- Pulls the two end brackets of a servo motor on to its aluminium frame.
- Datum: top of the washer under the head, depth measured inward.
- Clearance ways of 4.5 and 5 mm run to depth 150.5. There an aluminium flange begins, tapped M4 right through to depth 160.5.
- That far face mounts on the machine; nothing may stand out of it.
- A cover's foot leaves 4.2 mm round the bolt's axis for the head, and the tool comes straight from behind.
- 2.5 kN when cold, rising to 4.8 kN when an overloaded frame reaches 105 °C.
- Coolant splash.
- 80,000 a year.

A length of 159 mm puts 8.5 mm of thread into the flange, over twice the diameter, and keeps the tip 1.5 mm below the mounting face. No standard M4 screw is that long, and at 80,000 a year it is cold headed to order, with the thread rolled over the last 16 mm.

The aluminium grows more than the bolt, so heat decides the strength. 4,800 N on the thread's 8.78 mm² is 547 MPa. Class 8.8, with a yield of 640, would leave little in hand; 23MnB4 hardened to class 10.9 yields at 940.

The head is a 7 mm cylinder, 4 high, which fits beside the cover's foot. Its 3 mm hexagon socket takes a key from behind. Blackening finishes it.

CAD program (build123d, mm):

```python
"""Tie bolt. Longer than any standard screw of its size."""

from build123d import *

M4 = 4
TIE_L = 159


def outline(points, plane=Plane.XY):
    """A sketch through corners (u, v), or (u, v, radius) where they are rounded."""
    with BuildSketch(plane) as sketch:
        Polygon(*[p[:2] for p in points], align=None)
        for u, v, radius in (p for p in points if len(p) == 3):
            fillet(sketch.vertices().sort_by_distance((u, v, 0))[0], radius)
    return sketch.sketch


def section(points):
    """Half of a round piece's section, as (radius, z)."""
    return outline(points, Plane.XZ)


def shank(size, length):
    return [(0, -length), (size * 0.38, -length), (size / 2, -length + size * 0.12), (size / 2, 0)]


CAP_HEAD, HEX_AF, HEX_DEEP = [(3.5, 0), (3.5, M4 - 0.4), (3.1, M4), (0, M4)], 3, 2.2  # ISO 4762, M4
length = TIE_L

with BuildPart() as screw:
    revolve(section([*shank(M4, length), *CAP_HEAD]), Axis.Z)
    with BuildSketch(Plane.XY.offset(M4)):
        RegularPolygon(HEX_AF / 2, 6, major_radius=False)
    extrude(amount=-HEX_DEEP, mode=Mode.SUBTRACT)

result = screw.part
```
